The cyclone housing of a wheeled dust collector hangs between two stands. This is the upright front leg of a stand. Heights are from its foot.

- Foot: stands on a steel bar 40 mm wide, to which it is fixed for good.
- Two head plates, 70 mm high, are fixed to the side facing the housing, centred at 1,215 and 1,405 mm. Their near face is 16 mm from the leg's axis.
- Top: at 1,465 mm, under a plastic cap. The cap's 3.5 mm tapping screw enters 10 mm below the top, on the side away from the stand's other leg.
- Loads, taking all 140 kg as hung from the stands: up to 690 N downwards, and on a 10° side slope 60 N sideways at 1,310 mm.
- The drum rolls past on the housing's side, so stay within 30 mm of the axis there.
- Quantity: 4,000 a year.

Nothing here asks for more than a straight post, so it is S235 round tube, 32 mm across with a 1.5 mm wall, sawn to 1,465 mm, drilled once and powder-coated.

The diameter puts the tube's side exactly on the head plates, 16 mm from the axis. It also leaves 4 mm of the 40 mm foot bar on either side for the weld.

Sideways load governs. As a plain cantilever the leg sees 60 N x 1,310 mm = 79 N·m; with a section modulus of 1,047 mm³ that is 75 MPa. The 690 N adds 5 MPa. Buckling is remote: free to sway at the lower head plate, the tube would hold π² x 210,000 x 16,750/(4 x 1,215²) = 5.9 kN.

The only hole is a 2.8 mm pilot for the cap's screw. It pierces one wall, 10 mm below the top.

The part in build123d (millimetres):

```python
"""Straight leg."""

from build123d import *

RAIL_H = 30
TUBE_WALL = 1.5
CASTOR_H = 80
RAIL_Z = CASTOR_H + RAIL_H / 2
FOOT_T = 5
FOOT_Z = RAIL_Z + RAIL_H / 2
LEG_D = 32
LEG_Z = FOOT_Z + FOOT_T
LEG_TOP = 1580
CAP_SCREW_DOWN = 10
CAP_SCREW_PILOT = 2.8


def on_wall(r, turn, z):
    """A place on an upright cylinder: z outward, y up, x anticlockwise along the wall."""
    return Rot(0, 0, turn) * Plane(origin=(r, 0, z), x_dir=(0, 1, 0), z_dir=(1, 0, 0)).location


def ring(outside, bore, h):
    with BuildPart() as part:
        with BuildSketch():
            Circle(outside / 2)
            Circle(bore / 2, mode=Mode.SUBTRACT)
        extrude(amount=h)
    return part.part


with BuildPart() as leg:
    add(ring(LEG_D, LEG_D - 2 * TUBE_WALL, LEG_TOP - LEG_Z), rotation=(0, 0, 180))
    with Locations(on_wall(LEG_D / 2, 0, LEG_TOP - LEG_Z - CAP_SCREW_DOWN)):
        Hole(CAP_SCREW_PILOT / 2, 2 * TUBE_WALL)  # for the side cap's screw

result = leg.part
```
